Carries a work table on its rail blocks, past a fixed splash cover that lies between blocks and table. 600 a year.

Datum: module centreline, middle of the part's length, tops of the blocks.
- Two rail blocks, 10 mm left of centre and 41.25 mm before and behind the middle. Each has M5 threads 32 mm across by 36 along, 6 mm deep.
- Table underside 35 mm up, its M5 screws at ±65 mm across and ±60 along.
- The cover is 115 mm wide, from 12 to 27 mm up, with skirts down both sides. It runs the whole travel.
- A belt clamp hangs below on two M4 screws, 26.5 mm right, 18 and 32 mm before the middle.
- A sensor flag is screwed to the rear end, 80 mm behind the middle: two M3, 50 and 57 mm left, 5 mm up.
- 100 N may stand at the table's edge, 140 mm off centre.

The cover must pass through the part, so the section is a channel open upward: a plate 10 mm thick under the cover, and a 10 mm leg on each side up to the table. At 140 mm overall the legs clear the cover by 2.5 mm a side.

Sawn from a 6063 profile, it comes with its shape. Only the blocks' seat and the legs' ends are faced, which sets the table's height and keeps it parallel to the rail.

A load of 100 N at the table's edge puts 100 × 205 / 130 = 158 N on the near leg. That is 53 mm from the block's edge: 8.4 N m on a plate 160 by 10 mm, or 3 MPa.

The block screws' heads are sunk by 3 mm. That leaves 7 mm under them, so an M5 × 12 enters the block by 5 of its 6 mm. The threads for the table's screws go 14 mm down into the legs.

CAD program (CadQuery, mm):

```python
"""Saddle. Here z = 0 is the rail's seat, 30 mm below the tops of the blocks."""

import cadquery as cq

CLEAR = {4: 4.5, 5: 5.5}  # ISO 273 medium
SIDES = (-1, 1)
BLOCK_L, BLOCK_TOP, BLOCK_PATTERN = 77.5, 30, (32, 36)
CLAMP_SCREW_X = 0.5
CLAMP_SCREWS = [(CLAMP_SCREW_X, -7), (CLAMP_SCREW_X, 7)]
FLAG_SCREWS = (8, 15)
PLATE_T = 10  # of saddles, carriage, back plate and slide
BED_Z = 108
Y_RAIL_X = -10
Y_BELT_X = 26
Y_CLAMP_Y = -25
Y_FLAG_X = -42
SADDLE = (140, 160)
RISER_T = 10
SADDLE_SUNK = 3
TABLE_Z = 173
SADDLE_SCREWS = [(x, y) for x in (-65, 65) for y in (-60, 60)]


def make_saddle():
    low, top = BLOCK_TOP, TABLE_Z - BED_Z
    floor = low + PLATE_T
    block_holes = [
        (Y_RAIL_X + u * BLOCK_PATTERN[0] / 2, s * (SADDLE[1] - BLOCK_L) / 2 + v * BLOCK_PATTERN[1] / 2)
        for s in SIDES
        for u in SIDES
        for v in SIDES
    ]
    clamp_holes = [(Y_BELT_X + x, Y_CLAMP_Y + y) for x, y in CLAMP_SCREWS]
    flag_holes = [(Y_FLAG_X - x, low + PLATE_T / 2) for x in FLAG_SCREWS]

    # A plate with two legs
    channel = (
        cq.Workplane("XY", origin=(0, 0, floor))
        .box(SADDLE[0] - 2 * RISER_T, SADDLE[1], top - floor, centered=(True, True, False))
        .edges("|Y and <Z")
        .fillet(1)
    )
    saddle = (
        cq.Workplane("XY", origin=(0, 0, low))
        .box(SADDLE[0], SADDLE[1], top - low, centered=(True, True, False))
        .cut(channel)
    )

    return (
        saddle
        .copyWorkplane(cq.Workplane("XY", origin=(0, 0, floor)))
        .pushPoints(block_holes)
        .cboreHole(CLEAR[5], 10, SADDLE_SUNK)
        .copyWorkplane(cq.Workplane("XY", origin=(0, 0, floor)))
        .pushPoints(clamp_holes)
        .hole(CLEAR[4])
        .copyWorkplane(cq.Workplane("XZ", origin=(0, SADDLE[1] / 2, 0)))
        .pushPoints(flag_holes)
        .circle(3 / 2)
        .cutBlind(9)
        .copyWorkplane(cq.Workplane("XY", origin=(0, 0, top)))
        .pushPoints(SADDLE_SCREWS)
        .hole(5, 14)
    )


result = make_saddle()
```
